A draw-out breaker plugs onto its fixed terminals through spring-loaded fingers that bridge from a stud to a terminal. Eighteen share 4000 A: nine pairs, one above the other.

- Stud and terminal are copper bars 25 mm thick, in line, 30 mm apart when connected. An upright 5 mm pin stands midway, its axis 1.5 mm inside the plane of the bars' faces, and must keep the finger from sliding lengthwise.
- Springs press on the finger's back, 13.5 mm from that plane, with 39 N at each contact.
- Fingers are stacked at 10.2 mm.
- On the stud's side, a transformer begins 34 mm from the pin.
- Pulled back 40 mm, the finger must be 14 mm or more clear of the terminal.
- The terminal may stand slightly askew.
- Fault peak: 187 kA for all eighteen (2.2 x 85 kA). Air 45 °C, no fan.
- 108 per breaker, 64,800 a year.

Each finger carries 222 A. A copper body of 11 x 10 mm keeps that at 2.0 A/mm², and the fork for the pin lies wholly outside this section.

Contact is made on two humps of 20 mm radius, 2.5 mm proud. A flat finger would touch an askew terminal only with an edge, while a hump rolls and still bears. In a fault, 187 kA over eighteen is 10.4 kA a finger. That pushes a contact open with about 4e-7 x I², or 43 N, more than the spring's 39 N. But the two rows of fingers, 41 mm apart, carry their currents the same way and pull each other onto the bars. Over the 52.5 mm between the humps, that adds about 29 N at each contact of an end finger, and more further in: 68 N against 43 N.

The finger reaches 38 mm past the pin, 23 mm over the terminal. Pulled back 40 mm, it stands 17 mm clear. Its terminal end is bevelled to ride up on the bar.

The forked lug fits into the gap between the bars. With no terminal in place, it rests on the pin and keeps the finger from falling inward.

The outline is laser cut with stock on the humps, which are then milled smooth. Silver plating keeps the contacts from oxidising.

CAD program (build123d, mm):

```python
"""Cluster finger. Two milled humps, on the stud and on the terminal. Off the terminal, its fork rests on its pin.
x = 0 is the middle of the body and y = 0 the pin; the bars' faces lie at x = -8, the pin's axis at x = -9.5, and the terminal toward +y."""

import math
from build123d import *

UP = (0, 0, 1)
O = (0, 0)


def polar(centre, radius, angle):
    return centre[0] + radius * math.cos(math.radians(angle)), centre[1] + radius * math.sin(math.radians(angle))


def heading(a, b):
    return math.degrees(math.atan2(b[1] - a[1], b[0] - a[0]))


def grid(us, vs):
    return [(u, v) for u in us for v in vs]


def both(size, middle=0):
    return middle - size, middle + size


TERMINAL_T = 25
CLUSTER_T = 10
CLUSTER_PIN_X = 11
CLUSTER_FINGER_X, CLUSTER_HALF, CLUSTER_ENDS, HUMPS, HUMP_R, HUMP_LEAD = 20.5, 5.5, (-32, 38), (-25, 27.5), 20, 4.5
CLUSTER_PIN_D = 5
FORK_PLAY = 0.4


def rect(us, vs, radius=0):
    with BuildSketch() as sketch:
        with Locations((sum(us) / 2, sum(vs) / 2)):
            width, height = abs(us[1] - us[0]), abs(vs[1] - vs[0])
            RectangleRounded(width, height, radius) if radius else Rectangle(width, height)
    return sketch.sketch


def repeat(shape, points):
    with BuildSketch() as sketch:
        with Locations(*points):
            add(shape)
    return sketch.sketch


def discs(diameter, points=(O,)):
    with BuildSketch() as sketch:
        with Locations(*points):
            Circle(diameter / 2)
    return sketch.sketch


def turn_at(a, b, c):
    return (heading(b, c) - heading(a, b) + 180) % 360 - 180


def outline(*corners):
    """A face through corners (u, v), or (u, v, radius) where one is rounded."""
    runs = []
    for k, corner in enumerate(corners):
        before, after = corners[k - 1], corners[(k + 1) % len(corners)]
        if len(corner) == 2:
            runs.append([corner])
            continue
        turn, way, radius = turn_at(before, corner, after), heading(before, corner), corner[2]
        square = math.copysign(90, turn)
        centre = polar(polar(corner, -radius * math.tan(math.radians(abs(turn) / 2)), way), radius, way + square)
        runs.append([polar(centre, radius, way - square + turn * share) for share in (0, 0.5, 1)])
    with BuildSketch() as sketch:
        with BuildLine():
            for k, run in enumerate(runs):
                if math.dist(runs[k - 1][-1], run[0]) > 1e-6:
                    Line(runs[k - 1][-1], run[0])
                if len(run) == 3:
                    ThreePointArc(*run)
        make_face()
    return sketch.sketch


def lever(hub_radius, *arms):
    """A hub at the origin with straight, round-ended arms: (end, half width)."""
    with BuildSketch() as sketch:
        Circle(hub_radius)
        for end, half in arms:
            with Locations((end[0] / 2, end[1] / 2)):
                SlotCenterToCenter(math.hypot(*end), 2 * half, rotation=heading(O, end))
    return sketch.sketch


def plate(sketch, thickness, *openings):
    """A flat piece on z = 0."""
    with BuildPart() as piece:
        with BuildSketch():
            add(sketch)
            for opening in openings:
                add(opening, mode=Mode.SUBTRACT)
        extrude(amount=thickness, dir=UP)
    return piece.part


def cluster_humps(radius=HUMP_R, proud=0):
    return discs(2 * radius, grid([TERMINAL_T / 2 - CLUSTER_FINGER_X + radius - proud], HUMPS))


stock = 0

(front, back), face, lug = CLUSTER_ENDS, TERMINAL_T / 2 - CLUSTER_FINGER_X, CLUSTER_PIN_X - CLUSTER_FINGER_X
slot = repeat(lever(CLUSTER_PIN_D / 2 + 0.15, ((-10, 0), CLUSTER_PIN_D / 2 + 0.15)), [(lug + FORK_PLAY, 0)])
bounds = outline((CLUSTER_HALF, front, 3), (CLUSTER_HALF, back, 4), (face + HUMP_LEAD, back), (face - 1, back - HUMP_LEAD - 1), (face - 1, front))
humps = cluster_humps() + cluster_humps(0.7 * HUMP_R, stock) if stock else cluster_humps()

result = plate(((rect(both(CLUSTER_HALF), CLUSTER_ENDS) + humps) & bounds) + rect((lug - CLUSTER_HALF, 3), both(6.5), 2), CLUSTER_T, slot)
```
